In a vacuum interrupter, the fixed copper stem hangs from an aluminium seat by one M10 screw. The stem has been through a vacuum furnace at about 800 °C with silver-copper filler, so its copper is soft: it bears 35 MPa in shear and holds no thread. A part is needed that gives the screw a lasting hold in the stem.

- Stem: 78 long, 39 in diameter for the first 10 from its top face, 31.9 below. You may set a blind bore in that face.
- Screw: M10, reaching 20.5 below the face, tightened to 22 kN.
- The copper face itself must carry the current, so nothing may stand proud of it.
- The part goes through the furnace with the stem.
- 9,000 a year.

The screw's 22 kN has to pass into soft copper over a large enough area. A threaded sleeve, brazed in all round, does that. At 16.9 mm diameter and 24 mm length, in a 17 mm bore, the copper round it sees 22,000 / (π × 17 × 24) = 17 MPa, half of what it bears.

Stainless 304L keeps a sound M10 thread after the furnace. It is nickel-plated, because the filler would not wet bare stainless reliably. The 0.05 mm gap on each side draws the filler in.

Set 0.5 mm below the stem's face, the sleeve leaves the copper to meet the seat, and the screw still engages 20 mm of thread. The thread runs right through, so the screw cannot bottom in it. The piece is turned from bar, with 0.6 mm chamfers round both ends that lead it into the bore.

The part in build123d (millimetres):

```python
"""Fixed coupling. z = 0 is its lower end; the stem's top face lies at z = 24.5."""

from build123d import *

COUPLING_D, COUPLING_L = 17, 24  # the bore in the soft copper stem, and the length of the steel sleeve brazed into it
UP = (Align.CENTER, Align.CENTER, Align.MIN)
O = (0, 0)


def boss(d, z, *spots, mode=Mode.ADD):
    """Cylinders between two heights."""
    with Locations(*[(*p, z[0]) for p in spots or [O]]):
        Cylinder(d / 2, z[1] - z[0], align=UP, mode=mode)


def holes(d, *spots, z=(-700, 700)):
    boss(d, z, *spots, mode=Mode.SUBTRACT)


def rims(builder, *levels):
    """The round edges at both ends of a turned piece, or at these of its levels."""
    groups = builder.edges().filter_by(GeomType.CIRCLE).group_by(Axis.Z)
    return [edge for level in levels or (0, -1) for edge in groups[level]]


with BuildPart() as coupling:
    boss(COUPLING_D - 0.1, (0, COUPLING_L))
    chamfer(rims(coupling), 0.6)
    holes(10)

result = coupling.part
```
